Two identical pieces, 4,000 a year, close face to face round the disc and rubber seat of a DN100 vacuum butterfly valve that is baked at 150 °C. Measured from the joint face and the pipe's axis, each takes half of a seat 116 mm across (web 23.6 mm wide, to be squeezed 15 %; shoulder 28.5 mm wide outside 106 mm diameter), half of two 16 mm stem bushes lying 58 to 75 mm out on the handle's side and 58 to 68 mm on the other, and a weld flange 130 mm across, its back at 27 mm, with a socket 106 mm in diameter and 2 mm deep. The bore is 100 mm, a 101 mm sphere centred on the joint face turns between the halves, a handle lock sits 75.5 mm out with legs 22.2 mm apart over both pieces, the seat pushes the halves apart with about 3 kN, and nothing may stand beyond 85 mm radius.

The halves must meet metal to metal, so that depth alone sets the seat's squeeze: lips at 10 mm close the 23.6 mm web to 20. I turn each half from a 304 ring forging, which saves cutting a 152 mm plate down to a 106 mm neck. The lips are rounded R1 and flared to 101 mm, which keeps them 1 mm from the turning sphere.

The plate is 11 mm thick, so two fit between the lock's legs with 0.2 mm to spare. Four M8 screws on a 139 mm circle give about 30 kN at 12 N m. Their heads would foul the 130 mm flange, so the holes are slotted 1.2 mm inward from the joint face and the screws tilt in. A step 125.6 mm across stops the nuts turning.

One dowel hole is tight and the other loose, so one part serves both sides. The stem channel is open toward the handle and blind, with round corners for a ball mill, at the other end.

The part in FreeCAD (millimetres):

```python
"""Body half. Joint face on z = 0, neck up."""

import math

import FreeCAD as App
import Part
from FreeCAD import Vector

EDGE = 0.3  # broken edges
LEAD = 0.5  # lead-in chamfers
ROOT_R = 0.4  # turned shoulders
NUT_AF = 13
DOWEL_D = 5
BORE = 100
PLATE_D, PLATE_T = 152, 11
BOLT_CIRCLE, BOLT_ANGLES = 139, (45, 135, 225, 315)
BOLT_HOLE, NUT_GAP = 8.4, 0.2  # a close hole keeps the nut's flat at the step, which stops it turning
STEP_D, STEP_Z, CONE_ANGLE = BOLT_CIRCLE - NUT_AF - 2 * NUT_GAP, 16.5, 30
NECK_D, NECK_Z, NECK_R = 106, 29, 2
CONE_Z = STEP_Z + (STEP_D - NECK_D) / 2 * math.tan(math.radians(CONE_ANGLE))
TILT_ROOM = 1.2
TILT_DEPTH = 8.5
DOWEL_Y, DOWEL_DEPTH = 67, 6  # two dowels set the halves to each other
DOWEL_HOLES = {DOWEL_Y: DOWEL_D - 0.02, -DOWEL_Y: DOWEL_D + 0.1}  # each half grips one and slips over the other
PAD_X = 75.5  # flat under the lock housing
LIP_D, LIP_Z, LIP_R = 106, 10, 1  # rounded lip that seals on the seat's side
LIP_BORE, LIP_TAPER = 101, 10  # flared, so that it stays 1 mm from the disc's rim
TAPER_Z = LIP_Z + (LIP_BORE - BORE) / 2 / math.tan(math.radians(LIP_TAPER))
GROOVE_Z = 15  # floor of the groove for the seat's shoulder
POCKET_R = 6  # blind end of the pivot's channel
SOCKET_PLAY = 0.1
SEAT_D = 116
BUSH_D = 16
PIVOT_BUSH_L = 10
PIVOT_BUSH_END = SEAT_D / 2 + PIVOT_BUSH_L


def profile(points, chamfers, fillets):
    """A face in the XZ plane through the points, with the sizes of its chamfers and fillets by corner."""
    nodes = [Vector(x, 0, z) for x, z in points]
    corners = []
    for i, (point, node) in enumerate(zip(points, nodes)):
        back = (nodes[i - 1] - node).normalize()
        ahead = (nodes[(i + 1) % len(nodes)] - node).normalize()
        if point in fillets:
            radius, half_angle = fillets[point], back.getAngle(ahead) / 2
            reach = radius / math.tan(half_angle)
            middle = node + (back + ahead).normalize() * (radius / math.sin(half_angle) - radius)
            start, end = node + back * reach, node + ahead * reach
            corners.append((start, [Part.Arc(start, middle, end).toShape()], end))
        elif point in chamfers:
            start, end = node + back * chamfers[point], node + ahead * chamfers[point]
            corners.append((start, [Part.LineSegment(start, end).toShape()], end))
        else:
            corners.append((node, [], node))
    edges = []
    for i, (start, corner, end) in enumerate(corners):
        edges += [Part.LineSegment(corners[i - 1][2], start).toShape(), *corner]
    return Part.Face(Part.Wire(edges))


rim, step, neck, bore, seat = PLATE_D / 2, STEP_D / 2, (NECK_D - SOCKET_PLAY) / 2, BORE / 2, SEAT_D / 2
lip = [(LIP_BORE / 2, LIP_Z), (LIP_D / 2, LIP_Z)]
section = profile(
    [(seat, 0), (rim, 0), (rim, PLATE_T), (step, PLATE_T), (step, STEP_Z), (neck, CONE_Z), (neck, NECK_Z),
     (bore, NECK_Z), (bore, TAPER_Z), *lip, (LIP_D / 2, GROOVE_Z), (seat, GROOVE_Z)],
    chamfers={(rim, 0): EDGE, (rim, PLATE_T): EDGE, (neck, NECK_Z): EDGE, (seat, 0): LEAD},
    fillets={(step, PLATE_T): ROOT_R, (neck, CONE_Z): NECK_R, lip[0]: LIP_R, lip[1]: LIP_R},
)
half = section.revolve(Vector(0, 0, 0), Vector(0, 0, 1), 360)
half = half.cut(Part.makeBox(rim, PLATE_D, PLATE_T, Vector(PAD_X, -rim, 0)))

# Stem channel: open toward the handle, blind under the pivot
blind = -(PIVOT_BUSH_END + POCKET_R)
channel = profile(
    [(blind, 0), (blind, -BUSH_D / 2), (rim, -BUSH_D / 2), (rim, 0)],
    chamfers={},
    fillets={(blind, -BUSH_D / 2): POCKET_R},
)
half = half.cut(channel.revolve(Vector(0, 0, 0), Vector(1, 0, 0), 360))

# Bolt holes, widened inward at the joint face
hole_x, hole_r = BOLT_CIRCLE / 2, BOLT_HOLE / 2
tilt_x = hole_x - TILT_ROOM
hole = Part.makeCylinder(hole_r, PLATE_T, Vector(hole_x, 0, 0))
tilt_end = Part.Arc(Vector(tilt_x, hole_r, 0), Vector(tilt_x - hole_r, 0, 0), Vector(tilt_x, -hole_r, 0)).toShape()
tilt_sides = Part.makePolygon([Vector(tilt_x, -hole_r, 0), Vector(hole_x, -hole_r, 0),
                               Vector(hole_x, hole_r, 0), Vector(tilt_x, hole_r, 0)])
tilt = Part.Face(Part.Wire([tilt_end, *tilt_sides.Edges])).extrude(Vector(0, 0, TILT_DEPTH))
for angle in BOLT_ANGLES:
    half = half.cut(hole.rotated(Vector(0, 0, 0), Vector(0, 0, 1), angle))
    half = half.cut(tilt.rotated(Vector(0, 0, 0), Vector(0, 0, 1), angle))

for y, d in DOWEL_HOLES.items():
    half = half.cut(Part.makeCylinder(d / 2, DOWEL_DEPTH, Vector(0, y, 0)))

result = half
Part.show(result)
```
